Sheet covers shield the tracks of a demolition robot from rubble, and each is held at four points on the flat outer face of a welded steel track frame. The cover is 3 mm thick with 6.6 mm holes for M6 x 12 button-head screws, and its inner face has to stand 17 mm off the frame. It is knocked by stones, caked with wet concrete dust and taken off for cleaning; 320 of these supports are needed a year.

A short round post, welded to the frame at its foot and tapped at its free end, gives the cover a firm seat and leaves no loose nut behind it.

Its length is the gap, 17 mm. I take 16 mm bright bar in S355: it welds readily to the frame, leaves 5 mm of wall round the M6 thread and gives the sheet a shoulder wider than the screw's hole.

The post is so short that the thread runs right through. That saves a blind hole's depth control, and the screw still engages 9 mm after passing the 3 mm sheet. The free end has a 0.5 mm chamfer; the foot stays square for the weld. Facing, drilling and tapping are all done in one clamping on a lathe.

The part in CadQuery (millimetres):

```python
"""Cover post."""

import cadquery as cq

TRACK_X = 300
BEAM_IN = 60
BEAM_T = 6
TRACK_COVER_X = 386
TRACK_COVER_T = 3
POST_D = 16

COVER_POST = TRACK_COVER_X - TRACK_COVER_T - TRACK_X - BEAM_IN - BEAM_T
length = COVER_POST
d = POST_D
screw = 6

result = (
    cq.Workplane("XY")
    .circle(d / 2)
    .extrude(length)
    .faces(">Z")
    .edges()
    .chamfer(0.5)
    .faces(">Z")
    .workplane()
    .hole(screw)
)
```
